- Houses four upright E1.S drives, each 33.75 mm high and 9.5 mm thick, that slide in from a server's front with power on.
- Datum: the chassis's right wall (inside), the floor's top, the front face.
- Drive centres: 7.05, 19.15, 31.25 and 43.35 mm from the wall. Drive tops: 37.05 mm up.
- Each drive's carrier has a top rib, 38.2 mm up, whose rear end must stop 12 mm behind the front.
- A separate drive floor has 8 mm tabs on both sides, centred 48 and 76 mm back, with its top 3.2 mm up.
- A cross member rests on top at 40.2 mm, with a 3.4 mm locating hole 25.35 mm from the wall and 7.5 mm back.
- In the wall, a rivet's end, 5.2 mm across and 0.6 mm high, 14 mm back and 21 mm up.
- A socket board starts 124.5 mm back, and a circuit board 62 mm from the wall. Air leaves rearward.
- The chassis has 2.6 mm rivet holes for the cage: in the floor, 55.85 mm from the wall, 24 and 110 mm back; in the wall, 36 mm back and 29 mm up, and 110 mm back, 11 and 29 mm up.
- A front panel ends 50.65 mm from the wall. Its flange lies on the floor and reaches 13 mm back.
- Push on a drive: 50 N. 2,000 cages a year.

Air has to leave at the back, so the cage is an inverted U, open at both ends: 1 mm galvanised steel, punched and bent, 122 mm long. Inside it is 48.4 mm wide, four pitches of 12.1 mm.

Full partitions would take material and air. Instead, bridges 2 mm wide are pressed down from the roof, two in each gap between drives. They hang 4 mm and overlap the drives' tops by 1.85 mm. In a gap of 2.6 mm they leave 0.3 mm on each side.

Over each bay a shallower bridge hangs 1.8 mm. The drive passes 0.35 mm under it, but the carrier's rib runs into it, which fixes the home position.

Notches of 8.3 mm in both sides take the floor's tabs. A half-sheared 3 mm peg on the roof locates the cross member, and a 7 mm hole clears the rivet's end. The left side has a foot turned outward, so its rivets can be reached from above.

The part in CadQuery (millimetres):

```python
"""Drive cage.

Origin: the middle of the chassis's lower front edge; Y runs rearward.
The wall's inside is at X = 130.35, the floor's top at Z = 1.
"""

import cadquery as cq

T, R = 1, 1  # chassis sheet, inside radius
BEND = T + R
RIVET_HOLE = 2.6
M3 = 3
WIDTH = 262.7
HALF = WIDTH / 2
INNER = HALF - T
TIER_Z = 41.2
FLANGE_Y = 14
TIE_PEG = (105, 7.5)
PIVOT = (14, 22)
DRIVE_Y = 12
BAY_PITCH = 12.1
CAGE_L = 122
FLOOR_Z = 4.2
BAYS = [INNER - T - BAY_PITCH * (3.5 - i) for i in range(4)]
CAGE_X = BAYS[0] - BAY_PITCH / 2
DIVIDERS = [x + BAY_PITCH / 2 for x in BAYS[:3]]
DIVIDER_Y = (32, 92)
HOME_STOP = (12, 3, 1.8)
CARRIER_END = DRIVE_Y - 0.2
FLOOR_TABS = (48, 76)
FLOOR_RIVETS = [(74.5, y) for y in (24, 110)]
WALL_RIVETS = [(36, 30), (110, 30), (110, 12)]


def bridges(body, points, length, w, h):
    """Straps along Y, pressed down out of the roof."""
    ramp = [(-length / 2, 0), (h - length / 2, -h), (length / 2 - h, -h), (length / 2, 0)]
    profile = ramp + [(y, z + T) for y, z in reversed(ramp)]
    for x, y in points:
        origin = (x, y, TIER_Z - T)
        slot = cq.Workplane("XY", origin=origin).rect(w, length).extrude(T)
        strap = cq.Workplane("YZ", origin=origin).polyline(profile).close().extrude(w / 2, both=True)
        body = body.cut(slot).union(strap)
    return body


left = CAGE_X - T
stop_l = HOME_STOP[0]

# Side walls and roof
cage = (
    cq.Workplane("XZ")
    .moveTo(left, T + BEND)
    .lineTo(left, TIER_Z - BEND)
    .tangentArcPoint((BEND, BEND))
    .lineTo(INNER - BEND, TIER_Z)
    .tangentArcPoint((BEND, -BEND))
    .lineTo(INNER, 2.1)
    .lineTo(INNER - T, 2.1)
    .lineTo(INNER - T, TIER_Z - BEND)
    .tangentArcPoint((-R, R))
    .lineTo(left + BEND, TIER_Z - T)
    .tangentArcPoint((-R, -R))
    .lineTo(left + T, T + BEND)
    .close()
    .extrude(-CAGE_L)
)

# Floor flange
flange = (
    cq.Workplane("XZ", origin=(0, FLANGE_Y + 1, 0))
    .moveTo(70, T)
    .lineTo(CAGE_X - BEND, T)
    .tangentArcPoint((BEND, BEND))
    .lineTo(CAGE_X, 10)
    .lineTo(left, 10)
    .lineTo(left, T + BEND)
    .tangentArcPoint((-R, -R))
    .lineTo(70, 2 * T)
    .close()
    .extrude(-(CAGE_L - 6 - FLANGE_Y - 1))
)
cage = cage.union(flange)

# Clearance for the floor tabs
tabs = (
    cq.Workplane("YZ", origin=(left - 1.5, 0, 0))
    .pushPoints([(y, 0) for y in FLOOR_TABS])
    .rect(8.3, 2 * FLOOR_Z + 0.2)
    .extrude(INNER - left + 1.5)
)
cage = cage.cut(tabs)

cage = bridges(cage, [(x, y) for x in DIVIDERS for y in DIVIDER_Y], 24, 2, 4)
# A carrier's top rib stops on these. Upside down, it can't go home:
# with the rib on the drive floor, the drive stands 0.7 too high for them
cage = bridges(cage, [(x, CARRIER_END - 0.8 + stop_l / 2) for x in BAYS], *HOME_STOP)

# Half sheared peg
peg = cq.Workplane("XY", origin=(*TIE_PEG, TIER_Z)).circle(M3 / 2).extrude(0.6)
cage = cage.union(peg).cut(peg.translate((0, 0, -T)))

# Pivot and rivet holes
wall = cq.Workplane("YZ", origin=(INNER - 2 * T, 0, 0))
pivot = wall.center(*PIVOT).circle(7 / 2).extrude(3 * T)
wall_rivets = (
    cq.Workplane("YZ", origin=(INNER - 2 * T, 0, 0))
    .pushPoints(WALL_RIVETS)
    .circle(RIVET_HOLE / 2)
    .extrude(3 * T)
)
floor_rivets = cq.Workplane("XY").pushPoints(FLOOR_RIVETS).circle(RIVET_HOLE / 2).extrude(3.2)
cage = cage.cut(pivot).cut(wall_rivets).cut(floor_rivets)

result = cage
```
